This shaft joins a pump's rotor to its motor magnet and magnetic-bearing parts. It floats at 36,000 rpm. Depths are from the face that the rotor sits on.

| Neighbour | Bore or size, mm | Depth, mm |
|---|---|---|
| Rotor boss, six M5 screws on 28 | 16.03, 5 long | 0 |
| Upper touchdown bearing | 40 | 5.9 to 12.9 |
| Upper bearing target, shrunk | 29.00 | 18 to 66 |
| Ring, motor magnet, ring, glued | 28.04 | 66 to 120 |
| Lower target and end ring, shrunk | 27.00 | 120 to 180 |
| Lower touchdown bearings | 17 | 183.9 to 203.9 |
| Thrust disc, 10.25 long | 12 | below them |
| Nut M10 × 1, 10 mm grip | | below the disc |

- It floats 0.15 mm clear of the touchdown bearings radially and axially, and lands on them at speed if control fails.
- All rings go on from the lower end.
- Torque 0.3 N·m; vacuum. An M8 thread right through the rotor's boss vents the space under it, and the M5 screws are bored to vent their holes.
- Yearly need: 400.

Landing at speed calls for a hard surface on a tough core. I take 42CrMo4, turned, nitrided with the M10 and M5 threads masked, and ground on every seat so that all of them run true.

Since everything slides on from below, the seats step down: 29.04, 28 and 27.04 mm. The hot upper target then runs free until it reaches its own seat. Both targets grip by 0.04 mm. Short cones lead onto the larger seats.

The head is 39.7 mm across and the lower journal 16.7 mm, each 0.15 mm a side inside its touchdown bearing. A 21 mm collar stands 0.15 mm above the lower pair and takes the downward landing. The journal's lower shoulder, 0.15 mm below the pair, locates the thrust disc. The disc's seat is 12.015 mm, so the nut draws the disc on without play. A relief behind the thread gives the tool its run-out.

The grinding wheel needs run-out too, where the upper target's seat meets the head and the disc's seat its shoulder. In a plain corner the wheel would leave a radius, which keeps the sharp-edged target off the head by as much as the radius measures. So each of these two seats has an undercut beside its shoulder, 2 mm wide and 0.2 mm deep. The undercut's own corner radius is 0.2 mm at most: it then ends level with the seat, and the target's edge reaches the head.

A 16 mm socket, 7 mm deep, takes the 5 mm boss without bottoming, so the rotor seats on the face. The overall length is 224.3 mm.

The model, in build123d:

```python
"""Shaft, upright, with the rotor's face on top. The solid's origin is at the thread's lower end, 224.3 mm below that face; the heights named _Z are from the pump's floor."""

from build123d import *

EDGE = 0.3  # broken corners of turned pieces
SNUG = 0.015
TIGHT = 0.04
PITCH = {3: 0.5, 4: 0.7, 5: 0.8, 8: 1.25}
HUB_Z = 254
HUB_HOLES = (28, 6, 0)
BOSS_D = 16
BOSS_L = 5
COLUMN_Z = 67
AIR_GAP = 0.4
CORE_TOP = 234
SENSOR_T, RADIAL_T, MOTOR_T = 4, 28, 30
SENSOR_SPACER = 10
CORE_SPACER = 16
CORES = (SENSOR_T, RADIAL_T, MOTOR_T, RADIAL_T, SENSOR_T)  # from the top down
CORE_GAPS = (SENSOR_SPACER, CORE_SPACER, CORE_SPACER, SENSOR_SPACER)
CORE_Z = [CORE_TOP - sum(CORES[:i + 1]) - sum(CORE_GAPS[:i]) for i in range(len(CORES))]
UPPER_BEARING, LOWER_BEARING = (40, 52, 7), (17, 35, 10)  # bore, outside, width
TOUCH_GAP, END_PLAY = 0.15, 0.15  # the floating shaft's clearance each way
LEDGE = 3
BEARING_NIP = 0.1
YOKE_SPIGOT = 3
DISC_T = 7
DISC_BORE = 12
COLLAR_D = 21
NUT_M = 10
NUT_GRIP = 10
SHAFT_D = 28
RING_L = 12
TARGET_L = 48
UPPER_SEAT, LOWER_SEAT, SEAT_LEAD = 29, 27, 1.5  # the seats step down, so that a hot target runs free as far as its own
HEAD_Z = CORE_Z[2] + MOTOR_T + RING_L + TARGET_L
LOWER_TARGET_Z = CORE_Z[2] - RING_L - TARGET_L
YOKE_TOP = COLUMN_Z + YOKE_SPIGOT
PAIR_TOP = YOKE_TOP + BEARING_NIP
PAIR_Z = PAIR_TOP - 2 * LOWER_BEARING[2]
YOKE_Z = PAIR_Z - LEDGE
DISC_Z = YOKE_Z - AIR_GAP - DISC_T
SHAFT_Z = DISC_Z - NUT_GRIP
DOWN = (Align.CENTER, Align.CENTER, Align.MAX)


def circle_of(holes):
    return PolarLocations(holes[0] / 2, *holes[1:])


def bore(d, depth):
    Cylinder(d / 2, depth, align=DOWN, mode=Mode.SUBTRACT)


def tapped(d, depth):
    bore(d, depth)
    bore(round(d - PITCH[d] + 0.01, 1), depth + 2 * PITCH[d])


def section(points, origin=0, edge=EDGE, seam=None):
    """Half section (radius, height) of a turned piece, anticlockwise, with its outer corners broken, except at the height of a seam."""
    out = []
    for a, b, c in zip(points[-1:] + points, points, points[1:] + points[:1]):
        back, on = Vector(a) - Vector(b), Vector(c) - Vector(b)
        outer = b[0] > 0 and b[1] != seam and on.cross(back).Z > 0 and abs(on.dot(back)) < 1e-6 and min(on.length, back.length) > 3 * edge
        out += [Vector(b) + way.normalized() * edge for way in (back, on)] if outer and edge else [Vector(b)]
    return [(round(p.X, 4), round(p.Y - origin, 4)) for p in out]


def turned(points):
    with BuildPart() as piece:
        with BuildSketch(Plane.XZ):
            Polygon(*points, align=None)
        revolve()
    return piece.part


RELIEF_W, RELIEF_D = 2, 8.6  # run-out of the nut's thread
UNDERCUT_W, UNDERCUT_DEPTH = 2, 0.2  # run-out of the grinding wheel beside a shoulder; corner radius 0.2 at most
BOSS_SEAT = BOSS_L + 2  # depth
SEATS = [((LOWER_SEAT + TIGHT) / 2, LOWER_TARGET_Z - RING_L), ((LOWER_SEAT + TIGHT) / 2, LOWER_TARGET_Z + TARGET_L),
         (SHAFT_D / 2, LOWER_TARGET_Z + TARGET_L + SEAT_LEAD), (SHAFT_D / 2, HEAD_Z - TARGET_L),
         ((UPPER_SEAT + TIGHT) / 2, HEAD_Z - TARGET_L + SEAT_LEAD), ((UPPER_SEAT + TIGHT) / 2, HEAD_Z - UNDERCUT_W),
         ((UPPER_SEAT + TIGHT) / 2 - UNDERCUT_DEPTH, HEAD_Z - UNDERCUT_W), ((UPPER_SEAT + TIGHT) / 2 - UNDERCUT_DEPTH, HEAD_Z)]
SHAFT = section([
    (0, SHAFT_Z), (NUT_M / 2 - 0.8, SHAFT_Z), (NUT_M / 2, SHAFT_Z + 0.8), (NUT_M / 2, DISC_Z - 1), (RELIEF_D / 2, DISC_Z - 1),
    (RELIEF_D / 2, DISC_Z - 1 + RELIEF_W), ((DISC_BORE + SNUG) / 2, DISC_Z - 1 + RELIEF_W), ((DISC_BORE + SNUG) / 2, PAIR_Z - END_PLAY - UNDERCUT_W),
    ((DISC_BORE + SNUG) / 2 - UNDERCUT_DEPTH, PAIR_Z - END_PLAY - UNDERCUT_W), ((DISC_BORE + SNUG) / 2 - UNDERCUT_DEPTH, PAIR_Z - END_PLAY),
    (LOWER_BEARING[0] / 2 - TOUCH_GAP, PAIR_Z - END_PLAY), (LOWER_BEARING[0] / 2 - TOUCH_GAP, PAIR_TOP + END_PLAY),
    (COLLAR_D / 2, PAIR_TOP + END_PLAY), (COLLAR_D / 2, LOWER_TARGET_Z - RING_L), *SEATS,
    (UPPER_BEARING[0] / 2 - TOUCH_GAP, HEAD_Z), (UPPER_BEARING[0] / 2 - TOUCH_GAP, HUB_Z),
    (BOSS_D / 2, HUB_Z), (BOSS_D / 2, HUB_Z - BOSS_SEAT), (0, HUB_Z - BOSS_SEAT)], SHAFT_Z)
HUB_THREAD = 11

with BuildPart() as shaft:
    add(turned(SHAFT))
    with Locations((0, 0, HUB_Z - SHAFT_Z)), circle_of(HUB_HOLES):
        tapped(5, HUB_THREAD)

result = shaft.part
```
